- Closes the electronics at the rear of a robot joint and cools its power transistors. 400 a year, dry indoor air.
- Datum: the rear plate's lip, rearwards positive; angles from +x.
- Rear plate: pilot 120.2 to 1.8; M3 threads there on a 114 circle at 57, 123, 237 and 303°.
- Circuit board: top at 3.4. Three pairs of transistors, 2.3 high, 43 from the axis at 20, 90 and 160°, 6 W a pair, with soft pads 1.5 thick.
- Two power sockets on the board, 10.4 high and 43.2 wide together, open toward -y, 57.5 from the axis.
- A service socket under the board opens outward at -33°.
- Two data sockets under the board, 13.4 wide together, open toward -y, 60.1 from the axis. Over them the board's edge bows out to 61.3 from the axis, across a width of 39.
- Cables leave through the centre from a 21.5 bore; a turning hub ends at -2.5.
- Room: 140 across, up to 17.

The sockets are much taller than the transistors, so one flat lid would put the cooling face too far away. I keep most of the cover 10 high and raise a hood to 15 over the sockets only. The hood is 45.6 wide with side walls of 0.9 and a roof of 1.

The ceiling lies 1 above the transistors and squeezes the 1.5 pads to 1. Outside, ribs and studs 3 wide and 2 high stand on a floor 1.3 thick and spread the 18 W.

I machine it from 6063-T6 bar: turned outside to 124, hollowed from below, with hood and ribs milled from above. It conducts heat well and anodises evenly in black.

Posts 7 wide carry the four countersunk M3 down to the plate. A central skirt with a 22.5 bore reaches to 0.5 from the turning hub and keeps the cables off the board. A notch 8 wide opens on the service socket.

The part in CadQuery (millimetres):

```python
"""Drive cover.

Heights named _Z or _TOP count from the joint's output face, which puts the rear plate's lip at 75.
The part's own origin is on its axis in the skirt's end, 2 below the lip, so that the lip is at z = 2.
"""

import math
import cadquery as cq

EDGE = 0.3
LEAD = 0.5  # chamfer at the bore's outer end
CLEAR = {2: 2.2, 2.5: 2.7, 3: 3.4, 4: 4.5, 5: 5.3}
SUNK_HEAD = {2.5: 5, 3: 6, 4: 8}  # DIN 7991
COVER_D = 124
CLAMP_Z = 3
REAR_Z = CLAMP_Z + 69
LIP_Z = REAR_Z + 3
TOP_Z = LIP_Z + 10
HOOD_Z = TOP_Z + 5


def around(diameter, angles):
    """Points on a circle about the axis."""
    return [(diameter / 2 * math.cos(math.radians(a)), diameter / 2 * math.sin(math.radians(a))) for a in angles]


COVER_PCD, COVER_ANGLES = 114, (57, 123, 237, 303)
COVER_SCREWS = around(COVER_PCD, COVER_ANGLES)
TUBE_TOP = REAR_Z - 1
ENCODER_HUB_TOP = TUBE_TOP + 1.5
BOARD_T = 1.6
POWER_Z = 76.8
POWER_TOP = POWER_Z + BOARD_T
FET = (11.7, 9.9, 2.3)
SERVICE_ANGLE = -33
SERVICE_W = 8
SERVICE_TOP = 77.5
LIP_BORE = 119
COVER_PILOT_D = 120.2
COVER_POST_W = 7
POST_FILLET = 2.1
COVER_BORE, COVER_BOSS_D = 22.5, 30.5
RIB_W, RIB_PITCH, RIB_H, RIB_ROWS, STUD_COLUMNS = 3, 6, 2, 10, 8
HOOD_W, HOOD_Y, HOOD_R = 45.6, -19.5, 8
RIB_YS = [HOOD_Y + 1.5 * RIB_W + RIB_PITCH * k for k in range(RIB_ROWS)]
STUD_XS = [RIB_PITCH * (k - (STUD_COLUMNS - 1) / 2) for k in range(STUD_COLUMNS)]
CLEARING = -HOOD_Y  # half the side of the square without studs round the bore
WINDOW_W, WINDOW_TOP, WINDOW_Y = 43.8, HOOD_Z - 1, HOOD_Y - 1.5
CEILING_Z = POWER_TOP + FET[2] + 1
COVER_INSIDE_D, SKIRT_D, SKIRT_Z = COVER_PILOT_D + 0.1, 25.5, ENCODER_HUB_TOP + 0.5
COVER = [
    (COVER_BORE, SKIRT_Z), (SKIRT_D, SKIRT_Z, EDGE), (SKIRT_D, LIP_Z), (COVER_D, LIP_Z), (COVER_D, HOOD_Z, EDGE), (COVER_BORE, HOOD_Z)]


def corners(profile):
    """A profile's corners as (radius, height), with its chamfers cut."""
    points, out = [cq.Vector(p[0] / 2, p[1] - SKIRT_Z) for p in profile], []
    for k, corner in enumerate(profile):
        here, beside = points[k], (points[k - 1], points[(k + 1) % len(points)])
        out += [here + (p - here).normalized() * corner[2] for p in beside] if len(corner) > 2 else [here]
    return [(p.x, p.y) for p in out]


def level(z):
    """The plane at height z in the cover."""
    return cq.Workplane("XY", origin=(0, 0, z - SKIRT_Z))


def radial_slots(inner, outer, width, angles, bottom, top):
    """Round-ended bars between two radii."""
    bars = level(bottom)
    for angle in angles:
        bars = bars.pushPoints(around(inner + outer, [angle])).slot2D(outer - inner + width, width, angle)
    return bars.extrude(top - bottom)


def hood(width, rear, radius, bottom, top):
    return (
        level(bottom)
        .center(0, rear - COVER_D / 4)
        .rect(width, COVER_D / 2)
        .extrude(top - bottom)
        .edges("|Z")
        .fillet(radius)
    )


def cover_pockets():
    """The cover's pockets from inside."""
    mouth = level(LIP_Z).circle(COVER_INSIDE_D / 2).circle(SKIRT_D / 2).extrude(POWER_Z - LIP_Z)
    posts = radial_slots(COVER_PCD / 2, COVER_D / 2, COVER_POST_W, COVER_ANGLES, LIP_Z, CEILING_Z)
    room = (
        level(LIP_Z)
        .circle(COVER_INSIDE_D / 2)
        .circle(SKIRT_D / 2)
        .extrude(CEILING_Z - LIP_Z)
        .cut(posts)
        .edges("|Z")
        .filter(lambda e: abs(2 * math.hypot(e.Center().x, e.Center().y) - COVER_INSIDE_D) < 1e-3
                and abs(e.Center().y) > 1)
        .fillet(POST_FILLET)
    )
    window = hood(WINDOW_W, WINDOW_Y, HOOD_R - 1, LIP_Z, WINDOW_TOP)
    service = radial_slots(LIP_BORE / 2 - 3, COVER_D / 2 + 2, SERVICE_W, [SERVICE_ANGLE], LIP_Z, SERVICE_TOP)
    return [mouth, room, window, service]


def rib_field():
    """The space between the ribs, the studs and the boss."""
    floor = level(TOP_Z - RIB_H)
    length = RIB_PITCH * RIB_ROWS + RIB_W
    rib_x = STUD_XS[-1] + 1.5 * RIB_W + COVER_D / 4
    ribs = [(side * rib_x, y) for side in (-1, 1) for y in RIB_YS]
    studs = [(x, y) for x in STUD_XS for y in RIB_YS if max(abs(x), y) > CLEARING]
    return (
        level(TOP_Z - RIB_H)
        .center(0, HOOD_Y + length / 2)
        .rect(COVER_D + 10, length)
        .extrude(RIB_H)
        .cut(floor.pushPoints(ribs).rect(COVER_D / 2, RIB_W).extrude(RIB_H))
        .cut(level(TOP_Z - RIB_H).pushPoints(studs).rect(RIB_W, RIB_W).extrude(RIB_H))
        .cut(level(TOP_Z - RIB_H).circle(COVER_BOSS_D / 2).extrude(RIB_H))
    )


cover = cq.Workplane("XZ").polyline(corners(COVER)).close().revolve(360, (0, 0, 0), (0, 1, 0))
cover = cover.cut(
    level(TOP_Z).circle(COVER_D).extrude(HOOD_Z - TOP_Z).cut(hood(HOOD_W, HOOD_Y, HOOD_R, TOP_Z, HOOD_Z))
)
cover = cover.cut(
    cq.Workplane(obj=cq.Solid.makeCone(
        COVER_BORE / 2, COVER_BORE / 2 + LEAD, LEAD, pnt=cq.Vector(0, 0, TOP_Z - LEAD - SKIRT_Z)))
)
cover = cover.cut(rib_field())
for pocket in cover_pockets():
    cover = cover.cut(pocket)
cover = (
    cover.copyWorkplane(level(TOP_Z))
    .pushPoints(COVER_SCREWS)
    .cskHole(CLEAR[3], SUNK_HEAD[3], 90, depth=TOP_Z - POWER_Z)
)

result = cover
```
